It closes a dry underwater drive and carries it on its arm. In mm: z from the tool flange's face, y up from the barrel's axis.
1. Front shell: 90 across, seam z 136, bore 72, open to z 127; M5x80 screws at x ±23, y ±33; 3 mm dowel at y -40.5.
2. Arm plates: inner faces 55 apart, top edges y 13, from z 143 back, that corner rounded by 4 or more; M6 screws from above at x ±33, z 159.5 and 200.5.
3. Contents: motors of 32 at y -15.5 and 22 at y 13; an aluminium shoe below y -7, z 150 to 188.8, which follows the room's wall at 0.3 and gives it heat through paste; boards and screws to z 203.2.
4. Outlet block: 32 x 40 foot at y 42 from z 146; 14 spigot, 8 long, at z 162; M3 at z 173 and 180.5.
5. Inlet elbow: 19 wide, 11.1 stud at y 20.5, seat z 213.5, inside nut 16 across flats. It must stay pointing down, clear of a 21 cable sleeve centred at z 224.5.
6. Two 17 x 4 zinc discs, M3, in metal contact.
7. 60 bar seawater, 90 at proof. 60 a year.

The arm's plates decide this shape. With 55 mm between them and a 32 mm motor inside, a room 42 mm wide leaves flat walls of 6.5 mm. I estimate 126 MPa there at 60 bar and 189 at proof, to be confirmed by test. Below the flats the room is a half circle, which carries pressure better.

It is 6061-T6, turned outside, then milled for the room, recesses and slots, and hard anodised with the zinc and tie-washer seats left bare. The front spigot carries an O-ring groove.

The elbow sits in a 19.1 mm slot, so it cannot swing; a 14 mm channel below clears the cable's sleeve. Its stud passes a plain hole, and 7 mm of wall remains under the nut.

The zinc discs are sunk in the rear face. Their M3 drill tips stop 1.4 mm from the room, so that depth needs checking. The lower tie-screw pockets open to the sides, since they would break through there anyway.

The model, in FreeCAD:

```python
"""Rear housing."""

import math
import FreeCAD as App
import Part
from FreeCAD import Vector

BARREL_D = 90
LEAD_IN = 0.5
PITCH = {2: 0.4, 3: 0.5, 4: 0.7, 5: 0.8}
CLEAR = {2: 2.4, 3: 3.4, 4: 4.5, 5: 5.5, 6: 6.6}
SEAM_Z = 136
BORE_D = 72
TIE_X = 23
TIE_Y = 33
DOWEL_D = 3
DOWEL_DEPTH = 6
DOWEL_Y = -40.5
REAR_CONE_Z, REAR_Z, REAR_D = 203, 216, 75
RECESS_X, UPPER_FLAT_X, RECESS_Z, RECESS_TOP, RECESS_R = 27.5, 40, 143, 13, 4
MOUNT_X, MOUNT_Z, MOUNT_BORE_D, MOUNT_SEAT_Y = 33, (159.5, 200.5), 12, 20  # for M6 cap screws
TIE_POCKET_D, TIE_SEAT_Z = 10, 206
PAD_Y, PAD_Z = 42, (145, 187.5)
SPIGOT_Z, SEAM_PLAY, SEAM_GROOVE = 127, 0.1, (68.9, 130, 2.7)
CAVITY_W, CAVITY_R, CAVITY_CORNER_R, CAVITY_END = 42, 32.5, 9, 204  # the flat walls bear 126 MPa under 60 bar
INPUT_Y, INPUT_HOLE_D, INPUT_NUT_ROOM_D, INPUT_NUT_Z = 20.5, 11.3, 23.5, 206.5  # a plain hole, with the connector's nut inside
SLOT_Z, SLOT_PLAY, SLOT_END_Y, SLOT_R = 213.5, 0.1, 7, 4  # the elbow sits in a slot that keeps it pointing down
CHANNEL_W = 14  # runs on from the slot, and clears the cable's locking sleeve of 21
ANODE_POCKET_D = 18
ANODE_T = 4
ANODES = [(17.5, -17), (-17.5, -17)]
BLOCK_Z = 162
BLOCK_SPIGOT_D = 14
BLOCK_SCREWS = (11, 18.5)
ELBOW_W = 19


def contour(*corners):
    """Points (d, z) from corners (d, z) or (d, z, chamfer); a chamfered corner stands between a face and a diameter."""
    points = []
    for k, (d, z, *cut) in enumerate(corners):
        if not cut:
            points.append((d, z))
            continue
        for other in (corners[k - 1], corners[k + 1]):
            run = math.hypot((other[0] - d) / 2, other[1] - z)
            points.append((d + (other[0] - d) * cut[0] / run, z + (other[1] - z) * cut[0] / run))
    return points


def turned(points):
    """A solid of revolution about Z from the points (d, z) of its half section."""
    corners = [Vector(d / 2, 0, z) for d, z in points]
    face = Part.Face(Part.makePolygon(corners + corners[:1]))
    return face.revolve(Vector(0, 0, 0), Vector(0, 0, 1), 360)


def drill_depth(d, depth):
    """How deep the tap drill's full diameter goes under a thread of that depth."""
    return depth + 1.5 * PITCH[d] + 0.1


def tapped(d, depth, mouth, direction):
    """A blind tapped hole: its mouth at a point, running in the given direction."""
    core, deep = round(d - PITCH[d], 1), drill_depth(d, depth)
    hole = turned([(0, 0), (d, 0), (d, depth), (core, depth), (core, deep), (0, deep + 0.3 * core)])
    hole.Placement = App.Placement(mouth, App.Rotation(Vector(0, 0, 1), direction))
    return hole


def bore(point, d, z, end):
    """A cylinder along Z, from z to end."""
    return Part.makeCylinder(d / 2, end - z, Vector(*point, z))


def cavity():
    """The rear housing's room: round below, flat at the sides, and square-shouldered above."""
    half, top, corner = CAVITY_W / 2, CAVITY_R, CAVITY_CORNER_R
    low, shoulder = half - top, math.sqrt((top - corner) ** 2 - (half - corner) ** 2)
    bx, by = (half - corner) * top / (top - corner), shoulder * top / (top - corner)
    middle = math.atan2(shoulder, half - corner) / 2
    mx, my = half - corner + corner * math.cos(middle), shoulder + corner * math.sin(middle)

    def at(x, y):
        return Vector(x, y, SPIGOT_Z)

    outline = [
        Part.Arc(at(-half, low), at(0, -top), at(half, low)),
        Part.LineSegment(at(half, low), at(half, shoulder)),
        Part.Arc(at(half, shoulder), at(mx, my), at(bx, by)),
        Part.Arc(at(bx, by), at(0, top), at(-bx, by)),
        Part.Arc(at(-bx, by), at(-mx, my), at(-half, shoulder)),
        Part.LineSegment(at(-half, shoulder), at(-half, low)),
    ]
    face = Part.Face(Part.Wire([curve.toShape() for curve in outline]))
    return face.extrude(Vector(0, 0, CAVITY_END - SPIGOT_Z))


TIES = [(sx * TIE_X, sy * TIE_Y) for sy in (1, -1) for sx in (1, -1)]
INPUT = (0, INPUT_Y)
BLOCK_TAP_DEPTH = 6
ANODE_TAP_DEPTH = 5
REAR_OUTSIDE = contour((BORE_D - 1, SPIGOT_Z), (BORE_D - SEAM_PLAY, SPIGOT_Z + 1.2), (BORE_D - SEAM_PLAY, SEAM_Z), (BARREL_D, SEAM_Z, 0.3), (BARREL_D, REAR_CONE_Z), (REAR_D, REAR_Z))


def tie_slot(x, y):
    """A tie screw's pocket that runs out through the side."""
    r, end = TIE_POCKET_D / 2, math.copysign(BARREL_D / 2, x)
    low, high = Vector(x, y - r, TIE_SEAT_Z), Vector(x, y + r, TIE_SEAT_Z)
    arc = Part.Arc(high, Vector(x - math.copysign(r, x), y, TIE_SEAT_Z), low)
    sides = Part.makePolygon([low, Vector(end, y - r, TIE_SEAT_Z), Vector(end, y + r, TIE_SEAT_Z), high])
    face = Part.Face(Part.Wire([arc.toShape()] + sides.Edges))
    return face.extrude(Vector(0, 0, REAR_Z - TIE_SEAT_Z))


def elbow_slot():
    width = ELBOW_W + SLOT_PLAY
    slot = Part.makeBox(width, BARREL_D / 2, REAR_Z - SLOT_Z, Vector(-width / 2, SLOT_END_Y, SLOT_Z))
    return slot.makeFillet(SLOT_R, [e for e in slot.Edges if e.BoundBox.ZLength > 1])


def channel():
    return Part.makeBox(CHANNEL_W, BARREL_D, REAR_Z - SLOT_Z, Vector(-CHANNEL_W / 2, -BARREL_D / 2, SLOT_Z))


part = turned(REAR_OUTSIDE + [(0, REAR_Z), (0, SPIGOT_Z)])
root, z, width = SEAM_GROOVE
cuts = [turned([(root, z), (BORE_D + 1, z), (BORE_D + 1, z + width), (root, z + width)]), cavity()]

# recesses for the side plates of an arm, the flats above them, and the holes for their screws
recess = Part.makeBox(BARREL_D, BARREL_D, BARREL_D, Vector(RECESS_X, RECESS_TOP - BARREL_D, RECESS_Z))
recess = recess.makeFillet(RECESS_R, [e for e in recess.Edges if e.BoundBox.XLength > 1])
flat = Part.makeBox(BARREL_D, BARREL_D, BARREL_D, Vector(UPPER_FLAT_X, -BARREL_D / 2, RECESS_Z))
for tool in (recess, flat):
    cuts += [tool, tool.mirror(Vector(0, 0, 0), Vector(1, 0, 0))]
for side in (1, -1):
    for z in MOUNT_Z:
        mouth = Vector(side * MOUNT_X, BARREL_D / 2, z)
        cuts.append(Part.makeCylinder(MOUNT_BORE_D / 2, BARREL_D / 2 - MOUNT_SEAT_Y, mouth, Vector(0, -1, 0)))
        cuts.append(Part.makeCylinder(CLEAR[6] / 2, BARREL_D / 2 - RECESS_TOP, mouth, Vector(0, -1, 0)))

# pad of the connector block
cuts.append(Part.makeBox(BARREL_D, 10, PAD_Z[1] - PAD_Z[0], Vector(-BARREL_D / 2, PAD_Y, PAD_Z[0])))
mouth = Vector(0, PAD_Y, BLOCK_Z)
cuts.append(Part.makeCylinder(BLOCK_SPIGOT_D / 2, PAD_Y - CAVITY_R + 2, mouth, Vector(0, -1, 0)))
cuts.append(Part.makeCone(BLOCK_SPIGOT_D / 2 + LEAD_IN, BLOCK_SPIGOT_D / 2, LEAD_IN / math.tan(math.radians(30)), mouth, Vector(0, -1, 0)))
for x in BLOCK_SCREWS:
    cuts.append(tapped(3, BLOCK_TAP_DEPTH, Vector(0, PAD_Y, BLOCK_Z + x), Vector(0, -1, 0)))

# tie screws: the lower pockets open to the sides
cuts += [bore(tie, CLEAR[5], SEAM_Z, REAR_Z) for tie in TIES]
cuts += [bore(tie, TIE_POCKET_D, TIE_SEAT_Z, REAR_Z) for tie in TIES[:2]]
cuts += [tie_slot(*tie) for tie in TIES[2:]]
cuts.append(bore((0, DOWEL_Y), DOWEL_D, SEAM_Z, SEAM_Z + DOWEL_DEPTH))

# the elbow's slot and its sleeve's channel, its hole and the room for its nut, and the anodes' pockets
cuts += [elbow_slot(), channel()]
cuts.append(bore(INPUT, INPUT_HOLE_D, CAVITY_END, SLOT_Z))
cuts.append(bore(INPUT, INPUT_NUT_ROOM_D, CAVITY_END, INPUT_NUT_Z))
for anode in ANODES:
    cuts.append(bore(anode, ANODE_POCKET_D, REAR_Z - ANODE_T, REAR_Z))
    cuts.append(tapped(3, ANODE_TAP_DEPTH, Vector(*anode, REAR_Z - ANODE_T), Vector(0, 0, -1)))

for tool in cuts:
    part = part.cut(tool)

result = part.removeSplitter()
Part.show(result)
```
